Design the arm between a latch tail and a hand grip. The tail's pivot is the datum, 64.5 mm to the side of the hoist's centre line.

The tail's top is 15 × 12 mm, 23 mm above the pivot along the tail. At rest the tail leans 14° outward; it rocks upright, then swings a quarter turn about a level axis through the pivot, pointing away from the neck. Turning takes 2.8 N m plus friction, with at most 40 N at the hand. A careless push is 200 N in any direction.

The grip is 80 mm long and Ø26, narrowing to Ø20, with an M12 thread 27 mm deep. The hoist's eye reaches 45 mm from the centre line, between 65 and 155 mm above the pivot, and a gloved hand has to keep well clear of it. In every position, stay within 325 mm of the centre line and 245 mm above the pivot. 100 a year.

A Ø12 round bar of S355 takes the M12 thread directly and needs only one bend.

From the tail's 14° the arm bends by 31° at a radius of 40 mm, and then rises at 45°. This carries the grip outward and leaves over 100 mm between it and the eye at rest, and over 70 mm when rocked upright, which a straight arm would not.

The straight part is 110 mm to the grip, plus 24 mm of thread. With the tail upright for the turn, the grip's middle is 175 mm above the pivot, so 2.8 N m needs 16 N before friction. The outer end stays within 290 mm of the centre line, and about 215 mm above the pivot when rocked upright.

The worst section is the foot, which is butt-welded to the tail through its full section. There, 200 N × 173 mm / 170 mm³ = 204 MPa, against a yield of 355 MPa.

CAD program (CadQuery, mm):

```python
"""Lever. Its foot is the origin, on the tail's top, 23 mm above the pivot; Z runs up along the tail, and X outward."""

from math import cos, radians, sin
import cadquery as cq

LEAN = 14  # degrees outward, of the tail at rest
LEVER_D, LEVER_ROOT, LEVER_R, LEVER_L = 12, 2.5, 40, 110  # its foot is cut back after bending and bevelled for the weld; drawn as welded
LEVER_BEND = 45 - LEAN
LEVER_THREAD_L = 2 * LEVER_D  # M12

path = (
    cq.Workplane("XZ")
    .lineTo(0, LEVER_ROOT)
    .tangentArcPoint(
        (LEVER_R * (1 - cos(radians(LEVER_BEND))), LEVER_ROOT + LEVER_R * sin(radians(LEVER_BEND))),
        relative=False,
    )
    .polarLine(LEVER_L + LEVER_THREAD_L, 90 - LEVER_BEND)
)
lever = cq.Workplane("XY").circle(LEVER_D / 2).sweep(path)

result = lever
```
